The battery leads of a drone end in two M6 ring lugs on a circuit board, live at up to 59 V, with 160 A in hover and 480 A for a second or two. This piece keeps fingers, tools and loose screws off them, keeps the lugs apart and stops them turning. Datum: the board's centre and top face. The terminals are at y = 28 and 50 mm, beyond x = 62, and their 35 mm² leads go off in +x over the board's edge at x = 88. A plate above the board ends at x = 62; its top face is 32 mm up, and it has 3.4 mm holes at (55, 22) and (55, 38). Two things on the plate must stay clear: a module that reaches to x = 46, and the head of an M3 screw at (56, 52). The part must not feed a fire. 3,000 a year.

Everything hangs from the plate's two holes, since the board offers none. A 2 mm roof lies on the plate and reaches out over both lugs to x = 102.

Three walls drop from it at y = 17, 39 and 61, one between the terminals and one on either side. They leave bays 19.8 mm wide at the roof, in which a lug can turn only until it meets a wall. They end 1 mm above the board, so the screws pull the roof down on the plate and not the walls on the copper. They also run 14 mm past the board's edge and keep the leads apart there.

Toward +x the bays are open, 19.8 mm wide and 32 mm high with only a lead in each, so a fingertip or a screwdriver could reach a bare lug from that end. An end wall would need slots with room for the leads to move, and a screwdriver would still pass beside them. So this piece guards the lugs from above and from the sides only, and a boot on each lug guards it toward the open end.

The two boots are asked of the harness's designer: soft, insulating and flame-retardant, and at most 19.8 mm wide to go into their bays. Each covers ring, fastening and barrel, reaches down to the board over the terminal, which is 10 mm high and live too, and ends on the lead's insulation. It is threaded on the lead before the lug is crimped, and pushed over the lug once that is fastened, before this piece goes on. Without both boots the lugs can be touched, and the battery must not be connected.

The material is flame-retardant PA6, V0 grade, moulded with the walls in the core. The walls are 2.2 mm thick at the roof and taper by 0.6° a side, so that they release from 31 mm of depth.

The part in build123d (millimetres):

```python
"""Terminal cover. A roof over the two main lugs, with walls that keep them apart and from turning.
Its bays are open toward +x, where a boot on each lug guards it.
x and y start from the board's centre; z = 0 is the plate's top face, 32 mm above the board's."""

import math
from build123d import *

Z = Vector(0, 0, 1)
CUT = Mode.SUBTRACT
DRAFT, DEEP_DRAFT = 1, 0.6
M3_CLEAR = 3.4
COVER_T = 2
SPACER_H = 30
BARRIERS, BARRIER_X, TERMINAL_COVER_SCREWS = (17, 39, 61), (64, 102), [(55, 22), (55, 38)]


def tan(degrees):
    return math.tan(math.radians(degrees))


def pin(at, way, d, length, draft=0):
    """A round boss or hole that narrows along way by its draft."""
    plane = Plane(Vector(at), z_dir=way)
    return Solid.make_cone(d / 2, d / 2 - length * tan(draft), length, plane) if draft else Solid.make_cylinder(d / 2, length, plane)


def rect(x0, x1, y0, y1):
    return [(x0, y0), (x1, y0), (x1, y1), (x0, y1)]


def inset(outline, by):
    """The outline moved inward, with sharp corners."""
    points = [Vector(*p) for p in outline]
    edges = [(b - a).normalized() for a, b in zip(points, points[1:] + points[:1])]
    turn = math.copysign(1, sum(a.cross(b).Z for a, b in zip(points, points[1:] + points[:1])))
    inward = [Z.cross(e) * turn for e in edges]
    moved = [p + (m + n) * (by / (1 + m.dot(n))) for p, m, n in zip(points, inward[-1:] + inward, inward)]
    return [(p.X, p.Y) for p in moved]


def slab(outline, z0, z1, draft=0, by=0, plane=Plane.XY):
    """The outline, inset by `by`, extruded from z0 to z1 and narrowing by its draft."""
    near, far = ([plane.from_local_coords((x, y, z)) for x, y in inset(outline, by + abs(z - z0) * tan(draft))] for z in (z0, z1))
    walls = [(near[k - 1], near[k], far[k], far[k - 1]) for k in range(len(near))]
    return Solid(Shell([Face(Wire.make_polygon(corners)) for corners in (near, far, *walls)])).fix()


with BuildPart() as cover:
    add(slab([(49, 15.6), (BARRIER_X[1] + 0.3, 15.6), (BARRIER_X[1] + 0.3, 62.4), (62, 62.4), (62, 45), (49, 45)], 0, COVER_T, DRAFT))
    add([slab(rect(*BARRIER_X, y - 1.1, y + 1.1), 0, -SPACER_H - 1, DEEP_DRAFT) for y in BARRIERS])
    add([pin((*p, 0), Z, M3_CLEAR, COVER_T, -DRAFT) for p in TERMINAL_COVER_SCREWS], mode=CUT)

result = cover.part
```
